A slow gear motor swings a heater's column to and fro through a flat link. This part joins motor shaft to link. Measure z upwards from the shaft's lower end.

- Shaft: 7 mm, pointing down, with a flat 2.5 mm from its centre over the lowest 10.5 mm, and an M3 thread 7 mm deep in its end.
- Link: 2 mm steel, lying at z -7.5 to -5.5, with an 8.3 mm hole. Its centre must circle at 20 mm radius.
- The link is kept on from below by a 12 mm washer and a 3.5 mm tapping screw.
- Room: the gearbox nose ends at z 12. Away from the shaft, motor tabs hang down to z 9.
- Torque 0.7 N m, 2.5 rpm, continuous turning, no later greasing.
- 100,000 a year.

The link rubs on this part at every turn without fresh grease, so I mould it in acetal, which runs well on steel.

The arm is 4 mm thick and 18 mm wide. A hub above it gives a D-shaped socket 10 mm deep, the full useful length of the flat. At 0.7 N m the pressure at the flat's edge is about 35 MPa, which acetal stands; half the depth would double it. An M3 screw through the 2 mm floor of the socket holds the crank on the shaft.

The pin is 8 mm across, 0.3 mm smaller than the link's hole. It is 2.6 mm long between shoulder and washer, so the 2 mm link stays free when the screw is tight. In mid-stroke the force on it is 0.7 / 0.02 = 35 N, little for this size. A 10 mm shoulder drops the pin from the arm to the link's level. The hub ends at z 10, 2 mm below the gearbox nose.

CAD program (FreeCAD, mm):

```python
"""Crank. The shaft's lower end, the brief's z = 0, is at z = 40 here."""

import FreeCAD as App
import Part
from FreeCAD import Vector
from math import radians, tan

DRAFT = 1
PILOT = {2.9: 2.3, 3.5: 2.7, 4.2: 3.3}  # holes for tapping screws
CLEAR = {2.9: 3.2, 3: 3.4, 4: 4.5, 4.2: 4.5, 8: 8.2, 10: 10.2}
CRANK_R = 20
LINK_T = 2
LINK_Z = 32.5
PIN_D = 8
PIN_Z = LINK_Z - 0.3
SHAFT_D, SHAFT_FLAT, SHAFT_Z, SOCKET_L = 7, 2.5, 40, 10


def cone(diameter, height, draft=0.5, hanging=False):
    """A drafted boss or core pin; the diameter holds at z = 0."""
    far = diameter / 2 + height * tan(radians(draft))
    direction = Vector(0, 0, -1 if hanging else 1)
    return Part.makeCone(diameter / 2, far, height, Vector(0, 0, 0), direction)


def pilot(screw, depth):
    """The cored hole for a tapping screw, going up from z = 0."""
    return cone(PILOT[screw] + 0.1, depth, -0.5)


def slot(length, width, height):
    """A bar with round ends, centred on the origin in x and y."""
    r = width / 2
    x = length / 2 - r
    edges = [
        Part.LineSegment(Vector(-x, -r, 0), Vector(x, -r, 0)).toShape(),
        Part.Arc(Vector(x, -r, 0), Vector(x + r, 0, 0), Vector(x, r, 0)).toShape(),
        Part.LineSegment(Vector(x, r, 0), Vector(-x, r, 0)).toShape(),
        Part.Arc(Vector(-x, r, 0), Vector(-x - r, 0, 0), Vector(-x, -r, 0)).toShape(),
    ]
    return Part.Face(Part.Wire(edges)).extrude(Vector(0, 0, height))


def d_section(z, diameter, flat):
    r = diameter / 2
    y = (r**2 - flat**2) ** 0.5
    start, end = Vector(flat, -y, z), Vector(flat, y, z)
    return Part.Wire([
        Part.LineSegment(start, end).toShape(),
        Part.Arc(end, Vector(-r, 0, z), start).toShape(),
    ])


arm_z = SHAFT_Z - 2
crank = slot(CRANK_R + 18, 18, 4).translated(Vector(CRANK_R / 2, 0, arm_z))
crank = crank.fuse(
    cone(12, SOCKET_L, DRAFT, hanging=True).translated(Vector(0, 0, SHAFT_Z + SOCKET_L))
)

pin = Part.makeCylinder(PIN_D / 2, 3, Vector(CRANK_R, 0, PIN_Z))
crank = (
    crank.fuse(pin)
    .fuse(cone(10, 4, DRAFT).translated(Vector(CRANK_R, 0, PIN_Z + LINK_T + 0.6)))
    .cut(pilot(3.5, 12).translated(Vector(CRANK_R, 0, PIN_Z)))
)

# the D socket widens towards its mouth
widening = SOCKET_L * tan(radians(0.5))
socket = Part.makeLoft(
    [
        d_section(SHAFT_Z, SHAFT_D + 0.1, SHAFT_FLAT + 0.05),
        d_section(
            SHAFT_Z + SOCKET_L, SHAFT_D + 0.1 + 2 * widening, SHAFT_FLAT + 0.05 + widening
        ),
    ],
    True,
)

screw_hole = Part.makeCylinder(CLEAR[3] / 2, SOCKET_L, Vector(0, 0, arm_z))
crank = crank.cut(socket).cut(screw_hole)

result = crank.removeSplitter()
Part.show(result)
```
